A submersible pays out its control wire from a canister in a flooded tube at the stern. This part closes the tube round the canister's mouth and keeps the canister in.

Sizes are from the tube's aft face and axis.
- Tube: 160 mm outside, 136 mm inside, with four M4 threads on a 147 mm circle, at 45 degrees to the vertical.
- Hull: welded round the tube's end. Its stern is flush with the tube's face, and flat out to 169 mm across.
- Canister mouth: an 86 mm neck ends level with the tube's face. From there a 76 mm nose stands out 8 mm.
- The wire may be pulled to any side and must find no step to catch on.
- The canister weighs 7 kg; allow 150 N aft.
- The tube must flood and drain quickly.
- The canister is changed between dives, with hand tools.
- Seawater; 25 a year.

The nose stands out 8 mm, so the disc is 8 mm thick and ends flush with it. The wire then meets no step. At 162 mm across, the disc also seats on the hull round the tube and leaves no lip for the wire to hook behind; the weld under it must be dressed flush.

Its hole is 77 mm, 0.5 mm clear of the nose all round. That is smaller than the 86 mm neck, so the disc bears on the neck's shoulder and holds the canister. Four countersunk M4 screws keep the outside smooth, and removing them frees the canister.

Two 10 mm holes, one at the top of the tube and one at the bottom, let air out as water comes in, and the reverse on deck. They sit against the tube's inner wall, where the last water and air collect.

Acetal needs no paint in seawater and turns cleanly from rod. The 150 N is small for four M4 screws.

The part in build123d (millimetres):

```python
"""Bobbin cover."""

import math
from collections import namedtuple
from build123d import *

def sin(degrees):
    return math.sin(math.radians(degrees))


def cos(degrees):
    return math.cos(math.radians(degrees))


def polar(radius, degrees):
    return radius * cos(degrees), radius * sin(degrees)


Bore = namedtuple("Bore", "at along d depth tap sink flat ream fine", defaults=(0, 0, False, False, 0))
Turned = namedtuple("Turned", "outside inside grooves", defaults=((), ()))
DOWN = (0, 0, -1)
TAP_DRILL = {3: 2.5, 4: 3.3, 5: 4.2, 6: 5, 8: 6.8, 10: 8.5, 12: 10.2, 16: 14}
CLEAR = {3: 3.4, 4: 4.5, 5: 5.5, 6: 6.6, 8: 9, 10: 11, 12: 13.5}
SUNK_HEAD = 2.24  # ISO 10642 head, in diameters


def tap_drill(hole):
    return hole.d - hole.fine if hole.fine else TAP_DRILL[hole.d]


def plain(at, way, size, depth, sunk=False):
    return Bore(at, way, CLEAR[size], depth + 1, sink=round(SUNK_HEAD * size, 2) if sunk else 0)


LENGTH = 2720
STERN_X = LENGTH - 8
BUCKET_D = 160
BUCKET_WALL = 12
BUCKET_BORE = BUCKET_D - 2 * BUCKET_WALL
COVER_SCREWS = [polar((BUCKET_D - BUCKET_WALL) / 2 - 0.5, a) for a in range(45, 360, 90)]
COVER_T = LENGTH - STERN_X
FLARE_NOSE = 76
COVER = Turned([(BUCKET_D + 2, 0), (BUCKET_D + 2, COVER_T - 1), (BUCKET_D, COVER_T)], [(FLARE_NOSE + 3, 0), (FLARE_NOSE + 1, 1), (FLARE_NOSE + 1, COVER_T)])
COVER_HOLES = [plain((*p, COVER_T), DOWN, 4, COVER_T, sunk=True) for p in COVER_SCREWS]
COVER_DRAINS = [Bore((0, side * (BUCKET_BORE / 2 - 5), COVER_T), DOWN, 10, COVER_T + 1) for side in (-1, 1)]


def half_section(points):
    """The face through (diameter, z) points, to be revolved about Z."""
    with BuildSketch(Plane.XZ) as section:
        with BuildLine():
            for a, b in zip(points, [*points[1:], points[0][:2]]):
                if len(b) > 2:
                    RadiusArc((a[0] / 2, a[1]), (b[0] / 2, b[1]), b[2])
                elif a[:2] != b:
                    Line((a[0] / 2, a[1]), (b[0] / 2, b[1]))
        make_face()
    return section.sketch


def closed(points):
    return [(0, points[0][1]), *points, (0, points[-1][1])]


def bores(inside):
    """A turned piece's inside as one through bore, or as its blind bores."""
    cut = [k + 1 for k, (a, b) in enumerate(zip(inside, inside[1:])) if a[0] == b[0] == 0]
    return [list(inside[i:j]) for i, j in zip([0, *cut], [*cut, len(inside)]) if inside]


def drill(holes):
    """Cuts holes in the piece being built; threads are plain, at the major diameter."""
    for hole in holes:
        mouth = Plane(hole.at, z_dir=hole.along)
        radius = (tap_drill(hole) if hole.tap else hole.d) / 2
        steps = [(2 * radius, 0)]
        if hole.tap:
            steps = [(hole.d, 0), (hole.d, hole.tap), (2 * radius, hole.tap)]
        if hole.sink:
            steps = [(hole.sink, 0), (hole.d, (hole.sink - hole.d) / 2)]
        point = 0 if hole.flat else 0.6 * radius
        revolve(mouth * half_section([(0, 0), *steps, (2 * radius, hole.depth), (0, hole.depth + point)]), Axis(hole.at, hole.along), mode=Mode.SUBTRACT)


shape = COVER
holes = COVER_HOLES + COVER_DRAINS

with BuildPart() as piece:
    revolve(half_section(closed(shape.outside)), Axis.Z)
    for bore in bores(shape.inside):
        revolve(half_section(closed(bore)), Axis.Z, mode=Mode.SUBTRACT)
    for root, start, end in shape.grooves:
        revolve(half_section([(root, start), (root + 14, start), (root + 14, end), (root, end)]), Axis.Z, mode=Mode.SUBTRACT)
    drill(holes)

result = piece.part
```
